In the robot's forearm each of two drive shafts has to be joined at both ends, to a motor at the rear and to a pinion shaft at the front. All the shaft ends are 19 in diameter with 6 mm wide keys that stand 2.5 proud. On the drive shaft the keyed end is 26 long up to a collar, with a key 18 long. A gap of 0.8 follows, and then the other shaft, which is free for at least 34 mm. Both joints are first set on the drive shaft with retaining compound. The drive shaft is pushed in lengthwise from the rear, so its front joint must engage blind, and the motor then slides into the rear one. Peak torque is 22 N m, reversing, at up to 4,450 rpm. The side of another motor lies 17 mm from the centre line. We need 400 a year, all alike.

A plain keyed sleeve joins the two ends and still lets them slide together. I make it 58 long: 26 covers the drive shaft's end up to its collar, and 31 beyond the gap goes over the other shaft, so both sides have a good length of guide.

One keyway, 6 wide and 2.8 deep, runs right through, which makes it a single broaching pass and lines up both keys. At the peak a key carries 22 / 0.0095 = 2.3 kN. On the 12 mm of straight flank that is 2,300 / (12 x 2.5) = 77 MPa, easy for C45 without hardening.

The outside is 30. That leaves 2.3 of wall at the corners of the keyway and 2 mm to the neighbouring motor. It is turned and bored from bar, with small chamfers that help it find the shaft.

The part in CadQuery (millimetres):

```python
"""Coupling sleeve."""

import cadquery as cq

SHAFT_D = 30
STUB_D = 19
KEY_WIDTH, KEY_DEPTH = 6, 2.8
SLEEVE_L = 58
EDGE = 0.5

# A lead-in on every outside corner
sleeve = (
    cq.Workplane("XY")
    .circle(SHAFT_D / 2)
    .circle(STUB_D / 2)
    .extrude(SLEEVE_L)
    .edges("%CIRCLE")
    .chamfer(EDGE)
)

# Broached in a hub, toward +x
keyway = cq.Workplane("XY").box(
    STUB_D / 2 + KEY_DEPTH, KEY_WIDTH, SLEEVE_L, centered=(False, True, False)
)

result = sleeve.cut(keyway)
```
